Over the brake of a robot joint we need a cover that also supports a cable tube's end and places a circuit board exactly over two encoder rings.

Zero is the motor carrier's shoulder, Ø69. The carrier has a Ø51.98 step 1.5 high, three M2.5 threads on Ø63 at 0/120/240° and a Ø2 pin on Ø63 at 180°, which stands 4 mm up. The brake, Ø50, reaches 14.5. The encoder rings, up to Ø43, end at 20.5. The tube's ball bearing, 18 outside, sits from 21 to 25.

The board, Ø68, lies at 26 with four M2.5 on Ø62 at 45° to the axes and two Ø2 pins on Ø62 at 160° and 328°. Its read heads, 5 mm cubes, hang down at 270°, 14 and 19.5 mm out. Motor leads come up at 90°, 27 mm out; brake leads leave the brake's side at 270°, 9.5 up.

All must pass a Ø70 opening. The board's power stage gives off heat. A thermal pad under it, centred 24 mm out at 0°, passes this on to the cover: 10 mm radially, 24 mm across and 3.5 mm thick, to be squeezed to 3 mm. Quantity: 3,000 a year.

The read heads work 0.5 mm above the rings, so the board has to be located from the carrier and not from its own screws. I turn a cup from 6061-T6 and mill its openings. Aluminium also takes the board's heat down into the carrier.

The Ø52 bore fits the carrier's step, and a slip hole for the pin fixes the angle. The wall is 8.5 mm thick, wide enough for screws and heat. Three grooves from outside let the screws sit on an 8 mm foot instead of running the full height.

A 2 mm web closes the cup above the rings. Its Ø21 boss holds the tube's bearing in Ø18.02, and a window of 11.5 × 8 mm lets both read heads through. Four posts, 3 mm high, carry the board, and two reamed holes take its pins.

Slots 8 mm wide at 90° and 270° lead the wires up inside the Ø69 outline.

The model, in build123d:

```python
"""Large encoder cover. Piloted and dowelled on the carrier: it holds the centre tube's bearing, locates the board with its read heads, and leads the board's heat to the housing.

z = 0 is the joint's output face; the carrier's shoulder, from which the brief measures, lies at z = 69.
"""

import math
from dataclasses import dataclass
from build123d import *

LEAD = 0.4  # lead-in chamfer
SLIDE = 0.02
PITCH = {2: 0.4, 2.5: 0.45, 3: 0.5, 4: 0.7, 5: 0.8, 6: 1}
CLEAR = {2: 2.4, 2.5: 2.9, 3: 3.4, 4: 4.5, 5: 5.5, 6: 6.6}
PIN_D = 2
PIN_SLIP = 2.03
PIN_DEEP = 4.5
NECK_STEP = 0.2
LEDGE_T = 5
LEDGE_SKIN = 1
LINK_SCREW = 5
QUARTERS = range(45, 360, 90)
CAP_SCREW_IN = 4
FLANGE_GAP = 0.3
RUN_GAP = 0.5
SEAM_GROOVE_DEEP = 1.5
SLEEVE_STEP = 0.1
SLEEVE_T = 0.9
CAM_IN = 0.5
CAM_BITE = 3
SEAL_W = 4
BEARING_W = 4
TUBE_SEAL_W = 3
PLATE_RIM = 4.5
PLATE_WEB = 6
CARRIER_FLANGE = 12.5
CARRIER_BACK = 5.5
WINDING = 3.5
BRAKE_SCREWS = (0, 120, 240)
MOTOR_LEAD = 90  # the brake's leads lie opposite
TRACK_STEP = 5.5
READER = 5
READER_H = 5
READ_GAP = 0.5
READ_ANGLE = 270
HOOD_PILOT, HOOD_FOOT, HOOD_WEB, HOOD_BOSS, HOOD_POST, HOOD_GROOVE, HOOD_DOOR = 1.5, 8, 2, 1.5, 5.5, 6, 12  # encoder cover
WINDOW_W, WINDOW_R, HOOD_PIN, BOARD_PINS, POST_THREAD = 8, 1.5, 180, (160, 328), 5.5
BOARD_T = 1.6
NOTCH_W = 8


@dataclass(eq=False)
class Size:
    """One joint size. Heights run along the axis from the output face toward the cap; the neck points along +x."""

    name: str
    d: float  # housing
    length: float
    neck_z: float
    neck_x: float
    pilot: float
    link_circle: float
    screws: int
    circle: float
    ledge_turn: float
    carrier_turn: float
    stack_dowel_angle: float
    ratio: int
    seam_groove: float
    main_bearing: tuple  # from and to
    race: float
    gear_top: float
    cup: float
    spline_d: float
    spline_t: float
    spline_circle: float
    spline_screws: int
    spline_o_ring: float
    tube: float
    nose: float
    seal_d: float
    cam_bore: float
    cam_h: float
    front: tuple  # bearings: name, bore, outside
    rear: tuple
    top: tuple
    hub: float
    stator_d: float
    stator_long: float
    rotor_d: float
    carrier_d: float
    carrier_pilot: float
    brake_d: float
    brake_h: float
    brake_circle: float
    board_circle: float

    def __post_init__(s):
        s.r = s.d / 2
        s.neck_r = s.r - NECK_STEP
        s.bore, s.ledge_bore = s.d - 6, s.carrier_d + 1
        s.rim, s.sleeve_bore = s.bore - 2 * FLANGE_GAP, s.bore + 2 * SLEEVE_STEP
        s.groove_d, s.sleeve_d, s.sleeve_z = s.rim - 2 * SEAM_GROOVE_DEEP, s.sleeve_bore + 2 * SLEEVE_T, s.seam_groove - 0.5
        step = 360 / s.screws
        s.output_angles = [k * step for k in range(s.screws)]
        s.spline_angles = [k * 360 / s.spline_screws for k in range(s.spline_screws)]
        s.ledge_angles, s.carrier_angles = [s.ledge_turn + a for a in s.output_angles], [s.carrier_turn + a for a in range(0, 360, 90)]
        s.dowel_angle = step / 2
        s.seat_d = s.link_circle + 2 * LINK_SCREW
        s.cap_circle = s.d - 2 * CAP_SCREW_IN
        s.tube_bore, s.tube_seat, s.ring_seat, s.shaft_bore = s.top[1] - 2, s.tube - 2, s.tube - 1, s.tube + 1
        s.cam_circle, s.hub_flats, s.shaft_tip = (s.nose + s.cam_bore) / 2, s.hub - 1, s.shaft_bore + 2
        s.cam_top = s.gear_top - CAM_IN
        s.cam_z, s.cam_screw = s.cam_top - s.cam_h, s.cam_h + CAM_BITE
        s.shaft_foot = s.cam_z + TUBE_SEAL_W
        s.lead_r, s.coil_room = s.brake_d / 2 + 2, s.board_circle - 3
        s.hood_bore, s.hood_circle, s.hood_boss = s.brake_d + 2, s.carrier_d - 6, s.top[2] + 2 * HOOD_BOSS
        s.board_d, s.board_bore = s.carrier_d - 1, s.top[1] + 1
        s.output_track = (s.hood_boss + READER) / 2 + 1
        s.motor_track = s.output_track + TRACK_STEP
        s.spline_z, s.plate_top, s.front_z = s.gear_top - s.spline_t, s.gear_top + PLATE_RIM, s.gear_top + SEAL_W + 1
        s.ledge = s.plate_top + CARRIER_FLANGE
        s.ledge_top = s.ledge + LEDGE_T + LEDGE_SKIN
        s.stator_z = s.gear_top + PLATE_WEB + 1
        s.stack = (s.stator_z + WINDING, s.stator_z + s.stator_long - WINDING)
        s.rear_z = s.stator_z + s.stator_long + 1
        s.back = s.rear_z + CARRIER_BACK
        s.hood_z, s.hub_z, s.brake_top = s.back - HOOD_PILOT, s.back + 0.5, s.back + s.brake_h
        s.tip_z, s.shaft_end = s.brake_top - 1.5, s.brake_top + 2.5
        s.tube_step, s.track_top = s.brake_top + 3, s.brake_top + 6
        s.top_z = s.track_top + RUN_GAP
        s.web_top, s.tube_end = s.top_z + HOOD_WEB, s.top_z + BEARING_W
        s.board_z = s.track_top + READ_GAP + READER_H
        s.board_top = s.board_z + BOARD_T
        s.bracket_x = s.board_circle / 2 * math.cos(math.radians(QUARTERS[0]))
        s.neck = Location(Plane((s.neck_x, 0, s.neck_z), x_dir=(0, 0, 1), z_dir=(1, 0, 0)))


LARGE = Size("Large", d=90, length=112.5, neck_z=60, neck_x=54, pilot=44, link_circle=58, screws=12, circle=76, ledge_turn=0, carrier_turn=45, stack_dowel_angle=165,
             ratio=120, seam_groove=11, main_bearing=(13, 21), race=66, gear_top=35, cup=50, spline_d=70, spline_t=7.5, spline_circle=62, spline_screws=16, spline_o_ring=54,
             tube=15, nose=30, seal_d=37, cam_bore=21, cam_h=13, front=("6705", 25, 32), rear=("6704", 20, 27), top=("6701", 12, 18), hub=19.5,
             stator_d=64, stator_long=22, rotor_d=38, carrier_d=69, carrier_pilot=70, brake_d=50, brake_h=13, brake_circle=43, board_circle=62)
HERE = Location()
STANDING = (Align.CENTER, Align.CENTER, Align.MIN)
CUT = Mode.SUBTRACT


def polar(r, angle):
    return r * math.cos(math.radians(angle)), r * math.sin(math.radians(angle))


def around(circle, angles, z=0, on=HERE):
    """Places on a circle of that diameter."""
    return [on * Pos(*polar(circle / 2, a), z) for a in angles]


def chamfered(profile):
    """Corners (diameter, z) or (diameter, z, chamfer) as plain (radius, z) points."""
    corners, points = [Vector(p[0] / 2, p[1]) for p in profile], []
    for k, (p, c) in enumerate(zip(profile, corners)):
        beside = corners[k - 1], corners[(k + 1) % len(corners)]
        points += [c + (n - c).normalized() * p[2] for n in beside] if len(p) > 2 else [c]
    return [(p.X, p.Y) for p in points]


def turned(profile, mode=Mode.ADD, on=HERE):
    """Revolves a closed profile about z."""
    with BuildSketch(Plane(on * Plane.XZ.location)) as section:
        Polygon(*chamfered(profile), align=None)
    revolve(section.sketch, on.z_axis, mode=mode)


def holes(places, d, depth):
    """Plain holes from each place along its z; a negative depth goes down."""
    with Locations(*[p * Pos(0, 0, min(depth, 0)) for p in places]):
        Cylinder(d / 2, abs(depth), align=STANDING, mode=CUT)


def tap_drill_depth(d, depth):
    return abs(depth) + 1.6 * PITCH[d]


def blind_threads(places, d, depth):
    holes(places, d, depth)
    holes(places, d - PITCH[d], math.copysign(tap_drill_depth(d, depth), depth))


def reamed(places, d, depth):
    holes(places, d, depth)
    holes(places, round(d) - 0.2, depth + math.copysign(0.6, depth))


def cover_profile(s):
    seat = s.top[2] + SLIDE
    return [(s.hood_bore, s.hood_z, 0.3), (s.carrier_d, s.hood_z, LEAD), (s.carrier_d, s.web_top), (s.hood_boss, s.web_top), (s.hood_boss, s.tube_end),
            (seat, s.tube_end), (seat, s.top_z, 0.3), (s.hood_bore, s.top_z)]


def side_slots(r, wide, angles, z0, z1):
    """Slots with a round end that come in from outside as far as r."""
    with BuildSketch(Plane.XY.offset(z0)) as slots:
        with Locations(*[Rot(0, 0, a) * Pos(r + 2 * wide, 0) for a in angles]):
            SlotOverall(4 * wide, wide)
    extrude(slots.sketch, z1 - z0, mode=CUT)


LEAD_WAYS = (MOTOR_LEAD, MOTOR_LEAD + 180)
WINDOW_LONG = TRACK_STEP + READER + 1


def window(s):
    return Rot(0, 0, READ_ANGLE) * Pos(s.output_track + TRACK_STEP / 2, 0)


L = LARGE
s = L

with BuildPart() as part:
    turned(cover_profile(s))
    with Locations(*around(s.board_circle, QUARTERS, s.web_top)):
        Cylinder(HOOD_POST / 2, s.board_z - s.web_top, align=STANDING)
    side_slots(s.lead_r, NOTCH_W, LEAD_WAYS, s.hood_z, s.web_top)
    side_slots(s.lead_r - NOTCH_W, NOTCH_W, LEAD_WAYS, s.hood_z, s.hood_z + HOOD_DOOR)
    side_slots((s.hood_circle - HOOD_GROOVE) / 2, HOOD_GROOVE, BRAKE_SCREWS, s.hood_z + HOOD_FOOT, s.web_top)
    with BuildSketch(Plane.XY.offset(s.top_z)), Locations(window(s)):
        RectangleRounded(WINDOW_LONG, WINDOW_W, WINDOW_R)
    extrude(amount=HOOD_WEB, mode=CUT)
    holes(around(s.hood_circle, BRAKE_SCREWS, s.hood_z), CLEAR[2.5], HOOD_FOOT)
    reamed(around(s.hood_circle, [HOOD_PIN], s.hood_z), PIN_SLIP, PIN_DEEP)
    blind_threads(around(s.board_circle, QUARTERS, s.board_z), 2.5, -POST_THREAD)
    reamed(around(s.board_circle, BOARD_PINS, s.web_top), PIN_D, -PIN_DEEP)

result = part.part
```
